This piece hangs under a drone's hub, holds the battery and links the hub to the tank's hangers. Datum: centre axis, z = 0 at the hub plate's underside, y to the rear.

Above, six M3 studs fixed in this piece go up through the hub at (±48, 0) and (±48, ±83.1). Below, four hanger tops bear at z = -44, with M3 screws at (±48, ±39).

The battery, 92 x 150 x 32 mm and 880 g, is centred at y = 29 on a 3 mm mat. It slides in from the rear, needs cooling air and is held by two 20 mm straps at y = -10 and 75. A cross stop ahead of it takes an M3 screw from each side at y = -61, z = -25.

A hard landing sends up to 600 N from the studs to the hangers. Mist and rinse water reach it. Quantity: 30 a year.

Hub studs above and hanger screws below suggest a folded channel: the floor on the hangers, the walls up to the hub. I use 5052-H32, 1.2 mm, laser-cut, bent and powder coated.

It is 110 mm wide, which leaves about 8 mm on each side of the battery for the straps. Over the battery 7.8 mm remains, or 6.6 mm under the tabs. Six inward tabs carry the clinched studs. Between them the walls are 5 mm lower, and a 52 x 112 mm window opens the floor, so air passes the battery.

The rear is open for loading. At the front the floor rises at 34 degrees to a short nose wall, with round-ended reliefs beside the bends. Two slots in this slope let the front studs in from below.

At 600 N I estimate 170 MPa against a yield of 193 MPa. That is thin and needs a load test.

The part in build123d (millimetres):

```python
"""Battery tray. Here z = 0 is the floor's underside; the hub plate's underside, the brief's datum, is at z = 44."""

import math
from build123d import *

ROOT_BOLTS = (48, 96)
M3_CLEAR, M3_STUD_HOLE, M3_CLINCH_HOLE = 3.4, 3, 4.2
EDGE_BREAK = 0.2  # brushed on the cut edges of the tray, which is too limp to tumble
TRAY_W, TRAY_H, TRAY_T = 110, 44, 1.2
TRAY_FRONT, TRAY_REAR = -94, 128
TRAY_CHIN, NOSE_Z = -58, 24  # the floor rises from the chin to the nose
TAIL_Z, TAIL_START = 24, 100  # the walls are lower behind the hub
TAB_W, TAB_L, TAB_DROP = 13, 18, 5
CHIN_RELIEF = 6  # round-ended, beside the walls
TRAY_WINDOW = (52, 112)  # cools the battery
TAB_X = ROOT_BOLTS[0]
TAB_YS = [side * ROOT_BOLTS[1] * math.sin(math.radians(60)) for side in (-1, 0, 1)]
BATTERY = (92, 150, 32)
BATTERY_Y = 29
STRAP_YS, STRAP_W, STRAP_T = (-10, 75), 20, 1.5
STRAP_X = BATTERY[0] / 2 + STRAP_T / 2
STOP_SCREW_Y, STOP_SCREW_Z = -61, 19  # the screw in each side wall
HANGER_Y = 39
HANGER_SCREW_X = 48
CORNERS = [(sx, sy) for sx in (1, -1) for sy in (-1, 1)]


def half_section(*corners, plane=Plane.XZ):
    """The flat face inside these corners; here the side outline of the walls."""
    with BuildSketch(plane) as section:
        with BuildLine():
            Polyline(*corners, close=True)
        make_face()
    return section.sketch


def strip(corners, thickness, radii, plane=Plane.XZ):
    """Section of a bent strip: its outer face runs anticlockwise through the corners, with these inner bend radii."""
    outer = [Vector(*c) for c in corners]
    normals = [Vector(-(b - a).Y, (b - a).X).normalized() for a, b in zip(outer, outer[1:])]
    inner = [p + (m + n) * (thickness / (1 + m.dot(n))) for p, m, n in zip(outer, normals[:1] + normals, normals + normals[-1:])]
    with BuildSketch(plane) as section:
        with BuildLine():
            Polyline(*outer, *inner[::-1], close=True)
        make_face()
        for p, q, r in zip(outer[1:-1], inner[1:-1], radii):
            fillet(section.vertices().sort_by_distance(q)[0], r)
            fillet(section.vertices().sort_by_distance(p)[0], r + thickness)
    return section.sketch


def cut_edges(sheet, thickness):
    """The square edges along both sides of a sheet piece's outline and openings; screw and stud holes keep theirs."""
    normals = {}
    for face in sheet.faces():
        for edge in face.edges():
            normals.setdefault(edge, []).append(face.normal_at(edge.center()))
    square = [edge for edge, pair in normals.items() if abs(pair[0].dot(pair[-1])) < 0.5 and abs(edge.length - thickness) > 0.01]
    return [edge for edge in square if not (edge.is_closed and 2 * edge.radius < M3_CLINCH_HOLE)]


TRAY_STUDS = [(side * TAB_X, y) for side in (1, -1) for y in TAB_YS]
brushed = True

w, low, bend = TRAY_W / 2, TRAY_H - TAB_DROP, 2 * TRAY_T
chin, rise = TRAY_CHIN + 2, math.atan(NOSE_Z / (TRAY_CHIN - TRAY_FRONT))
reliefs = [side * (w - bend - 0.4 - CHIN_RELIEF / 2) for side in (-1, 1)]
crest = [(y + side * TAB_L / 2, z) for y in TAB_YS[::-1] for side, z in ((1, low), (1, TRAY_H), (-1, TRAY_H), (-1, low))]
wall = half_section((chin, 0), (TRAY_REAR, 0), (TRAY_REAR, TAIL_Z), (TAIL_START, TAIL_Z), *crest, (TRAY_FRONT, low), (TRAY_FRONT, NOSE_Z), (chin, bend), plane=Plane.YZ)
with BuildPart() as tray:
    extrude(strip([(TAB_W - w, TRAY_H), (-w, TRAY_H), (-w, 0), (w, 0), (w, TRAY_H), (w - TAB_W, TRAY_H)], TRAY_T, [TRAY_T] * 4), TRAY_REAR, both=True)
    extrude(wall, TRAY_W, both=True, mode=Mode.INTERSECT)
    extrude(strip([(TRAY_FRONT, TRAY_H - 1), (TRAY_FRONT, NOSE_Z), (TRAY_CHIN, 0), (chin, 0)], TRAY_T, [TRAY_T] * 2, Plane.YZ), w - bend - 0.5, both=True)
    with Locations(*[(x, y, TRAY_H) for x, y in TRAY_STUDS]):
        Hole(M3_STUD_HOLE / 2, 2 * TRAY_T)
    with Locations(*[(sx * HANGER_SCREW_X, sy * HANGER_Y, TRAY_T) for sx, sy in CORNERS]):
        Hole(M3_CLEAR / 2, TRAY_T)
    with Locations(*[Location((side * w, STOP_SCREW_Y, STOP_SCREW_Z), (0, side * 90, 0)) for side in (-1, 1)]):
        Hole(M3_CLEAR / 2, TRAY_T)
    with BuildSketch():
        with Locations(*[(side * STRAP_X, y) for side in (-1, 1) for y in STRAP_YS]):
            RectangleRounded(2 * STRAP_T, STRAP_W + 2, 1)
        with Locations((0, BATTERY_Y)):
            RectangleRounded(*TRAY_WINDOW, 12)
        with Locations(*[(x, chin) for x in reliefs]):
            SlotCenterToCenter(CHIN_RELIEF / 2, CHIN_RELIEF, rotation=90)
            Rectangle(CHIN_RELIEF, CHIN_RELIEF, align=(Align.CENTER, Align.MAX))
    extrude(amount=TRAY_T, mode=Mode.SUBTRACT)
    with BuildSketch(Plane((0, TRAY_CHIN, 0), (1, 0, 0), (0, math.sin(rise), math.cos(rise)))):
        with Locations(*[(side * TAB_X, (TAB_YS[0] - TRAY_CHIN) / math.cos(rise)) for side in (-1, 1)]):
            SlotOverall(9, 5, rotation=90)  # the front studs go in through these
        with Locations(*[(x, -CHIN_RELIEF / 2) for x in reliefs]):
            Rectangle(CHIN_RELIEF, 1.5 * CHIN_RELIEF)
    extrude(amount=2 * TRAY_T, both=True, mode=Mode.SUBTRACT)
    if brushed:
        chamfer(cut_edges(tray.part, TRAY_T), EDGE_BREAK)

result = tray.part
```
